A hand-operated bar bender stands on this foot, which is held to a steel bench by four M14 bolts on a 190 mm square; the centre of that square is the datum. A square steel tube, 70 mm outside with a 3 mm wall, is welded upright on the foot with its centre 14 mm from the datum, square to one side, and its top end is closed by another welded part before the whole stand goes through a wet pretreatment and painting line. A hard pull on the lever twists the foot with up to 460 N m about the vertical; the bench leaves 270 x 270 mm for it, and 3,000 are needed a year.

The foot has to pass a twist from one welded tube to four bolts, so a flat plate is enough. It is laser cut from 6 mm S235, which welds readily and needs no tooling.

The bolts stand 134 mm from the centre, so each takes about 460 / (4 × 0.134) = 860 N sideways. Holes of 16 mm give M14 bolts 2 mm of play for a bench drilled by hand. At 240 mm square, the plate keeps 17 mm of steel between each hole and the edge, and stays inside the room allowed. The corners are clipped by 12 mm.

The tube would be sealed once both its ends are welded. A 10 mm hole under its centre, 14 mm off the datum, lets hot air out during welding and lets the pretreatment liquid drain.

The model, in OpenSCAD:

```openscad
// Base plate.

$fn = 96;

plate_t = 6;
base = 240;
base_clip = 12;
base_x = 76;
bench_hole = 16;  // four 5/8 inch holes for the bench bolts
bench_pitch = 190;
post_x = 90;
vent = 10;  // in the base: it vents the post as it is welded shut, and drains it in the coating line
eps = 0.01;

module outline() {
    h = base / 2;
    c = h - base_clip;
    polygon([
        [h, -c], [h, c], [c, h], [-c, h],
        [-h, c], [-h, -c], [-c, -h], [c, -h]
    ]);
}

module hole(d) {
    translate([0, 0, -eps])
        cylinder(h = plate_t + 2 * eps, d = d);
}

module plate() {
    difference() {
        linear_extrude(height = plate_t)
            outline();
        for (x = [-1, 1], y = [-1, 1])
            translate([x * bench_pitch / 2, y * bench_pitch / 2, 0])
                hole(bench_hole);
        translate([post_x - base_x, 0, 0])
            hole(vent);
    }
}

plate();
```
